This bracket fixes the lowest servo of a robot's leg to its sole. The datum is the servo's shaft, which runs fore and aft (y), with x outward and z up, in mm: the mounting faces, their edges chamfered 0.5, are at y ±19, with M2 threads at x 14 and 21, z -7, and at x 28, z 0, the case's underside is at z -10 and its end at x 30.5, and discs of radius 10 turn about the shaft from y ±20.5 outward. The sole's upper face is at z -13, and four M2 screws rise 2 mm above it at x 15.5 and 27, y ±11. On one leg the foot carries 17 N and up to 1.47 N m about the shaft; 1,000 a year, for indoor use.

Only 3 mm separate the case from the sole, so there is no room for nuts. I tap the bracket itself: 2 mm of 5052-H32 gives five turns of M2 and leaves 1 mm under the case. At stall the bracket pries about its inner edge, 16 mm from the far pair of sole screws. These carry (1470 + 17 x 11) / 16 = 104 N, or 52 N each, which such a thread holds.

The shape is a U, laser cut with two bends and 38.4 inside, for coat and scatter. Its legs reach y ±21.2, into the plane of the turning discs, so the bracket may only begin beyond their radius of 10. It starts at x 11 and ends at 31.5, just past the case.

Three screws a side hold the servo. Their holes are 2.3, close enough to locate it. Two of them lie next to the bend and would be pulled oval if cut in the flat, so all holes and threads are drilled after bending. The legs end 3.5 above the shaft.

The model, in FreeCAD:

```python
"""Foot holder."""

import FreeCAD as App
import Part
from FreeCAD import Vector

THICK = 2  # the bracket's sheet, which is tapped M2
CORNER = 1.5
M2 = 2
M2_FIT = 2.3  # ISO 273 fine once it is coated: two screws in such holes locate and clock a joint, and their shanks back up its clamping
FORK_PLAY = 0.4  # a fork is this much wider than what it straddles, for 0.12 of coat and the brake's scatter; its screws draw the legs in
PITCH = 7  # the grid of holes in the servo's faces
FACE = 19  # middle plane to either mounting face
GRID = 21  # shaft to the middle of the grid of holes
CHEEK = FACE + FORK_PLAY / 2
ANKLE_H = 15
HOLDER_FROM, HOLDER_TO, HOLDER_TOP = 11, 31.5, 3.5
HOLDER_SCREWS = [(GRID - PITCH, -PITCH), (GRID, -PITCH), (GRID + PITCH, 0)]  # x and z; the first is nearest the turning discs
SOLE_SCREWS = [(x, y) for x in (15.5, 27) for y in (-11, 11)]


def rounded_block(half, bottom, radius):
    """Block as long and as high as the holder, with its two lower long edges rounded."""
    block = Part.makeBox(HOLDER_TO - HOLDER_FROM, 2 * half, HOLDER_TOP - bottom, Vector(HOLDER_FROM, -half, bottom))
    edges = [e for e in block.Edges
             if abs(e.CenterOfMass.z - bottom) < 0.01 and abs(abs(e.CenterOfMass.y) - half) < 0.01]
    return block.makeFillet(radius, edges)


floor, half = THICK - ANKLE_H, CHEEK + THICK
holder = rounded_block(half, floor, 2 * THICK).cut(rounded_block(CHEEK, floor + THICK, THICK))

# The edges across the sheet's thickness at the top of the legs
corners = [e for e in holder.Edges if abs(e.Length - THICK) < 0.01 and e.CenterOfMass.z > HOLDER_TOP - 0.1]
holder = holder.makeFillet(CORNER, corners)

holes = [Part.makeCylinder(M2_FIT / 2, 2 * half + 2, Vector(x, -half - 1, z), Vector(0, 1, 0)) for x, z in HOLDER_SCREWS]
holes += [Part.makeCylinder(M2 / 2, THICK + 2, Vector(x, y, floor - 1)) for x, y in SOLE_SCREWS]  # tapped M2
holder = holder.cut(holes)

result = holder
Part.show(result)
```
